- Outer tray of a server's tape drive. It carries everything and screws into the bay; 50,000 a year. The maker can't weld.
- Datum: mid-width (x), the front panel's rear edge (y), the tray's underside (z). Body 146 mm wide, 41.3 mm high, 203 mm long, open on top.
- Bay: M3 screws in both sides at y 47.4 and 126.6, z 10 and 21.8. The drive weighs 1 kg.
- Standoffs with 4.2 mm shanks. Deck: (-48, 20.5), (41, 20.5), (-63, 132), (-10, 143.5), (52, 173.5). Board: (-65, 197), (-10, 154.5), (47, 184.5).
- Front panel: two barbs a side, 4 mm wide, y 10 to 13, z 14.4 and 32.4.
- Rear sockets: x -31 to 65, z 13.6 to 25.6; power plug 23.4 x 8 mm at x -47.5, z 4 to 12.
- Leads are plugged in from below at y 154 (x -65 to -3) and y 184 (x 9 to 33). Their clips on the floor, at (-29, 22), (-29, 126), (-10.7, 76) and (-10.7, 131), are reached from below too.
- The reel motor at (2, 24.5) is turned by hand from below.
- A screwdriver enters from the right at y 165.4, z 26.4.
- The board's heat leaves at the left rear.

The tray has to be exact outside and leave its room to the mechanism, so it is 1 mm galvanised steel, stamped and folded. The zinc protects it without painting.

The floor and both sides form one U, with inner bend radii of 1 mm. The rear wall folds up from the floor and stands free of the sides, so no corner needs a weld.

One millimetre is too thin for an M3 thread. Each side hole therefore has a collar drawn 1.1 mm inward, which gives 2.1 mm of thread. The standoffs clinch into plain 4.2 mm holes. Two of the board's lie too near an edge for plain clinching: M3 standoffs usually need about 6 mm from the hole's centre, but the one at (-10, 154.5) has 3.8 and 4.5 mm to the windows on either side and the one at (-65, 197) has 3.4 mm to the relief cut beside the rear wall. The socket at x -3 is only 7 mm from the first, so its window can't give way. The clinching tool therefore has blocks that bear on these edges while it presses; without them the edges would bulge and the standoffs could work loose. The strips of sheet there are still narrow, so these two standoffs are to be pushed and twisted on the first trays to see that they hold.

The latch windows are 4.2 mm high for the 4 mm barbs, so they also set the front panel's height. Windows 9 mm wide in the floor reach the board's sockets. A 5 mm hole in the right wall admits the screwdriver. Seventeen 3.2 mm holes, two slots and a cut-away top corner vent the left rear.

The power plug's opening is centred on the plug, from z 3.7 to 12.3, which leaves 0.3 mm above and below it. A folded wall can be out by 0.2 mm, so an opening only 0.2 mm higher, with 0.1 mm below the plug, could foul it.

The model, in FreeCAD:

```python
"""Chassis. z = 0 lies 0.6 mm below the tray's underside."""

import FreeCAD as App
import Part
from FreeCAD import Vector
from math import cos, radians, sin, tan


def polar(r, angle, about=(0, 0)):
    return about[0] + r * cos(radians(angle)), about[1] + r * sin(radians(angle))


X, Y, Z = Vector(1, 0, 0), Vector(0, 1, 0), Vector(0, 0, 1)

WIDTH, LENGTH, HEIGHT, SHEET = 146, 203, 41.3, 1
BASE = 0.6
TOP = BASE + HEIGHT
FLOOR = BASE + SHEET
MOUNT_Y, MOUNT_Z = (47.4, 126.6), (BASE + 10, BASE + 21.8)  # M3 side holes of SFF-8551; its bottom holes would lie in the bends and are left out
COLLAR_H = {2: 0.7, 3: 1.1}  # extruded round the threads in sheet
LATCH_Z = (15, 33)
LATCH_Y = 10
BARB_W = 4
VENT_D, VENT_Y, VENT_PITCH = 3.2, 143, 5.7
VENT_ROWS = {17: (6, 7), 22.5: (0, 1, 2, 6, 7), 28: range(8), 33.5: (6, 7)}
MID = -3.5  # centre line of the cartridge
BOARD_SCREWS = [(-65, 197), (-10, 154.5), (47, 184.5)]
POWER_X = -47.5
PLUG_WINDOWS = {154: ((-68.5, -14.5), (-6.2, 1.5)), 184: ((3, 37),)}  # in the floor, under the sockets
LANES = {-29: (22, 126), -10.7: (76, 131)}
DECK_SCREWS = [(-48, 20.5), (41, 20.5), (-63, 132), (-10, 143.5), (52, 173.5)]
CLINCH_HOLE = 4.2
MODULE = 0.6
WHEEL_Z = 40
PINION_Z = 14
CAM_Z = 68
CAM = (45.9, 126)
WHEEL = polar(MODULE * (PINION_Z + CAM_Z) / 2, 75, CAM)
WORM_D = 7.2
MOTOR_Y = WHEEL[1] + (MODULE * WHEEL_Z + WORM_D) / 2
MOTOR_Z = 27
REEL_MOTOR = (MID + 5.5, 24.5)


def boss(points, d, z0, z1, plane="XY"):
    """Round bosses or holes from z0 to z1."""
    start, height = min(z0, z1), abs(z1 - z0)
    if plane == "YZ":
        return [Part.makeCylinder(d / 2, height, Vector(start, y, z), X) for y, z in points]
    return [Part.makeCylinder(d / 2, height, Vector(x, y, start), Z) for x, y in points]


def block(x, y, z):
    size = [abs(b - a) for a, b in (x, y, z)]
    return Part.makeBox(*size, Vector(min(x), min(y), min(z)))


def rounded(solid, r, axis, where=lambda c: True):
    """Fillet the straight edges along an axis whose centres pass the test."""
    edges = [
        e
        for e in solid.Edges
        if abs(e.tangentAt(e.FirstParameter).dot(axis)) > 0.999 and where(e.CenterOfMass)
    ]
    return solid.makeFillet(r, edges)


def slot(a, b, width, depth):
    """Round-ended slot between the end centres a and b."""
    along = (b - a).normalize() * (width / 2)
    across = along.cross(depth).normalize() * (width / 2)
    outline = Part.Wire([
        Part.LineSegment(a + across, b + across).toShape(),
        Part.Arc(b + across, b + along, b - across).toShape(),
        Part.LineSegment(b - across, a - across).toShape(),
        Part.Arc(a - across, a - along, a + across).toShape(),
    ])
    return Part.Face(outline).extrude(depth)


def arc_slot(x, centre, r, start, turn, width):
    """Outline of a round-ended slot along an arc."""
    end, middle = start + turn, start + turn / 2
    inner, outer = r - width / 2, r + width / 2
    points = [
        polar(outer, start, centre),
        polar(outer, middle, centre),
        polar(outer, end, centre),
        polar(width / 2, end + 90, polar(r, end, centre)),
        polar(inner, end, centre),
        polar(inner, middle, centre),
        polar(inner, start, centre),
        polar(width / 2, start - 90, polar(r, start, centre)),
        polar(outer, start, centre),
    ]
    p = [Vector(x, y, z) for y, z in points]
    return Part.Wire([Part.Arc(p[i], p[i + 1], p[i + 2]).toShape() for i in (0, 2, 4, 6)])


half = WIDTH / 2


def low(c):
    return c.z < TOP / 2


def low_rear(c):
    return c.z < TOP / 2 and c.y > LENGTH - 3


# floor and side walls, bent at a radius of SHEET
body = rounded(block((-half, half), (0, LENGTH), (BASE, TOP)), 2 * SHEET, Y, low)
body = body.cut(
    rounded(block((-half + SHEET, half - SHEET), (0, LENGTH), (FLOOR, TOP)), SHEET, Y, low)
)
body = body.cut(block((-68, 69.8), (LENGTH - 3, LENGTH), (0, TOP)))

# back wall
back = rounded(block((-66.6, 68.6), (LENGTH - 4, LENGTH), (BASE, 32)), 2 * SHEET, X, low_rear)
back = back.cut(
    rounded(block((-66.6, 68.6), (LENGTH - 4, LENGTH - SHEET), (FLOOR, 32)), SHEET, X, low_rear)
)
body = body.fuse(back).removeSplitter()

outline = [(-34.5, 14), (66, 14), (66, 29), (49.5, 29), (49.5, 27.2), (18, 27.2), (18, 29), (-34.5, 29)]
window = Part.makePolygon([Vector(x, LENGTH, z) for x, z in outline + outline[:1]])
body = body.cut(rounded(Part.Face(window).extrude(Vector(0, -SHEET, 0)), 0.6, Y))
body = body.cut(
    rounded(
        block(
            (POWER_X - 24.5 / 2, POWER_X + 24.5 / 2),
            (LENGTH - SHEET, LENGTH),
            (8.6 - 8.6 / 2, 8.6 + 8.6 / 2),
        ),
        0.6,
        Y,
    )
)  # centred on the power plug
for x in (-58.5, -42):
    body = body.cut(
        slot(Vector(x - 3.5, LENGTH, 20.2), Vector(x + 3.5, LENGTH, 20.2), 2, Vector(0, -SHEET, 0))
    )

# both side walls: notches in the top edge, latch windows, earthing tongues
foot = 3.5 - 13 * tan(radians(6))
outline = [(-foot, -6.5), (foot, -6.5), (3.5, 6.5), (-3.5, 6.5), (-foot, -6.5)]
notch = Part.Face(Part.makePolygon([Vector(-half, y, z) for y, z in outline])).extrude(Vector(WIDTH, 0, 0))
for y in (57.8, 145):
    body = body.cut(notch.translated(Vector(0, y, TOP)))
for y in (24, 93.5):
    body = body.cut(rounded(block((-half, half), (y - 3, y + 3), (TOP - 1.5, TOP + 1.5)), 0.5, X))
for z in LATCH_Z:
    y, h = LATCH_Y + 1.7, (BARB_W + 0.2) / 2
    body = body.cut(rounded(block((-half, half), (y - 2, y + 2), (z - h, z + h)), 0.5, X))
for y in MOUNT_Y:
    tongue = Part.Face(arc_slot(-half, (y, 29.5), 3.3, 70, 260, 1.3))
    body = body.cut(tongue.extrude(Vector(WIDTH, 0, 0)))

# left wall: vents
vents = [(VENT_Y + k * VENT_PITCH, z) for z, row in VENT_ROWS.items() for k in row]
body = body.cut(boss(vents, VENT_D, -half, -half + SHEET, plane="YZ"))
body = body.cut(
    slot(Vector(-half, 167 - 3, 18), Vector(-half, 167 + 3, 18), VENT_D, Vector(SHEET, 0, 0))
)
body = body.cut(
    rounded(block((-half, -half + SHEET), (190, LENGTH + 5), (27, TOP + 5)), 1, X)
)
body = body.cut(
    slot(Vector(-half, 191.5, 17.5), Vector(-half, LENGTH, 17.5), 3, Vector(SHEET, 0, 0))
)

for side in (-1, 1):
    holes = [(y, z) for y in MOUNT_Y for z in MOUNT_Z]
    body = body.fuse(
        boss(holes, 3 + SHEET, side * (half - SHEET), side * (half - SHEET - COLLAR_H[3]), plane="YZ")
    )
    body = body.cut(boss(holes, 3, side * half, side * (half - 3), plane="YZ"))
body = body.cut(boss(DECK_SCREWS + BOARD_SCREWS, CLINCH_HOLE, BASE, FLOOR))  # the clinching tool holds the edges near the board's first two
body = body.cut(boss([(MOTOR_Y, MOTOR_Z)], 5, half, half - SHEET, plane="YZ"))  # a screwdriver turns the worm when the power is off

# to wind the tape in by hand, plug the leads and clip them
body = body.cut(boss([REEL_MOTOR], 14, BASE, FLOOR))
for y, spans in PLUG_WINDOWS.items():
    for span in spans:
        body = body.cut(rounded(block(span, (y - 4.5, y + 4.5), (BASE, FLOOR)), 1, Z))
for x, places in LANES.items():
    for place in places:
        y = place + (13 if place < LENGTH / 2 else -13)
        body = body.cut(rounded(block((x - 6, x + 6), (y - 5, y + 5), (BASE, FLOOR)), 1, Z))

result = body.removeSplitter()
Part.show(result)
```
